- Carries an encoder's code disc on the rear end of a motor shaft. Datum: the shaft's shoulder, 10 mm across; distances run to the rear.
- Shaft stub: 7.98 mm across, 10.1 mm long, with a flat 3.5 mm from the axis that starts at 3.6 mm.
- Disc: polyester film 0.2 mm thick, 30 mm across, with an 11.04 mm hole. Its rear face must lie at 2.0 mm, because the read head leaves only 0.6 mm in front of it.
- One count is 0.09°, so eccentricity matters.
- Room: 17 mm diameter, back to 11 mm; a fixed guard surrounds it.
- Turns at up to 2,000 rpm, and must come off for service.
- 10,000 a year.

Disc height and centring both come from the hub, so its disc seat, spigot and bore are cut in one chucking. Aluminium 6061-T6 turns cleanly and adds little inertia.

The front end stops on the shaft's shoulder. An 11 mm spigot, 2 mm long, centres the disc, which is glued against the 14 mm body behind it. That puts its rear face at 2.0 mm with nothing to adjust.

The bore is reamed to 8 mm. With 0.02 mm of clearance the set screw can push the hub 0.01 mm off centre, which is 0.04° at the disc's edge, less than half a count. The disc's own hole can add 0.02 mm, or 0.08°, unless the disc is centred as it is glued.

An M3 thread through one wall, 6.6 mm from the front end, brings the set screw onto the flat. The wall is 3 mm thick there. The body ends flush with the shaft.

The model, in CadQuery:

```python
"""Encoder hub. z runs to the rear from the motor's flange face; the shaft's shoulder, where the hub's front end stops, is at HUB_Z = 118.9."""

import cadquery as cq

BOARD_T = 1.6
M3 = 3
SHEET_T, STATOR_SHEETS = 0.5, 156  # the motor's stator sheets: their height sets how far back the shaft's end lies
STACK_Z, STACK_L, REAR_BELL_L = 17, STATOR_SHEETS * SHEET_T, 18
STACK_END = STACK_Z + STACK_L
REAR_Z = STACK_END + REAR_BELL_L
STUB_D = 8
SHAFT_END = REAR_Z + 16
ENCODER_BOSS_H = 2.5
HUB_D = 14
HUB_SPIGOT_D = 11
HUB_SPIGOT_L = 2
HUB_CHAMFER = 0.3
SET_SCREW_Z = SHAFT_END - 3.5
DISC_T = 0.2
ENCODER_BOARD_Z = REAR_Z + ENCODER_BOSS_H
HEAD_JAW = 3
DISC_GAP = 0.6  # in front of the disc in the read head's slot, with the hub home on the shaft's shoulder; the room behind the disc takes the shaft's end float
DISC_Z = ENCODER_BOARD_Z + BOARD_T + HEAD_JAW + DISC_GAP
HUB_Z = DISC_Z + DISC_T - HUB_SPIGOT_L


bore, spigot, c = STUB_D / 2, HUB_SPIGOT_D / 2, HUB_CHAMFER
shoulder = HUB_Z + HUB_SPIGOT_L
hub = (
    cq.Workplane("XZ")
    .polyline([(bore + c, HUB_Z), (spigot - c, HUB_Z), (spigot, HUB_Z + c), (spigot, shoulder), (HUB_D / 2, shoulder),
               (HUB_D / 2, SHAFT_END - c), (HUB_D / 2 - c, SHAFT_END), (bore, SHAFT_END), (bore, HUB_Z + c)])
    .close()
    .revolve(360, (0, 0, 0), (0, 1, 0))
)
set_screw = cq.Workplane("XZ", origin=(0, 0, SET_SCREW_Z)).circle(M3 / 2).extrude(-HUB_D)

result = hub.cut(set_screw)
```
